One M8 screw in the end of an axle holds a robot's drive wheel on. Between screw and wheel goes a part that spreads the clamping force.

- Wheel boss: aluminium, 40 mm outside, 20 mm bore, with a keyway reaching 12.8 mm from the centre.
- The axle ends 0.5 mm inside the boss's face and must not be touched.
- Screw head: 14 mm across, 4.4 mm high.
- A body panel is 9.8 mm outboard of the boss's face.
- Preload 2 kN; cornering adds up to 750 N along the axle.
- The wheel is changed in depots, and the area gets wet.
- 400 a year.

The screw's head is smaller than the wheel's bore, so this washer has to bridge from one to the other. I make it 30 mm across. That leaves a ring of contact nearly 5 mm wide on the boss, and still 1.5 mm beyond the keyway's corners.

Thickness comes from bending. Head and boss press about 6.75 mm apart in radius, so preload and cornering together give at most 2,750 × 6.75 / 2π = 3.0 N m in the ring's section. At 3 mm thick with a 9 mm hole that is about 190 MPa on average. The hole's edge sees more and may yield locally, so the tightening torque must be held and the first washers checked for dishing.

Washer and screw head together are 7.4 mm high, 2.4 mm clear of the panel. It is turned from bar and faced on both sides, with edges broken 0.3 mm. Stainless keeps it from rusting onto the boss.

The model, in CadQuery:

```python
"""Wheel washer."""

import cadquery as cq

WASHER_D, WASHER_T = 30, 3
CLEAR = {3: 3.4, 4: 4.5, 5: 5.5, 6: 6.6, 8: 9}


def tube_profile(bore, outside, length, edge=0.3):
    a, b = bore / 2, outside / 2
    return [(a + edge, 0), (b - edge, 0), (b, edge), (b, length - edge), (b - edge, length), (a + edge, length), (a, length - edge), (a, edge)]


washer = (
    cq.Workplane("XZ")
    .polyline(tube_profile(CLEAR[8], WASHER_D, WASHER_T))
    .close()
    .revolve(360, (0, 0), (0, 1))
)

result = washer
```
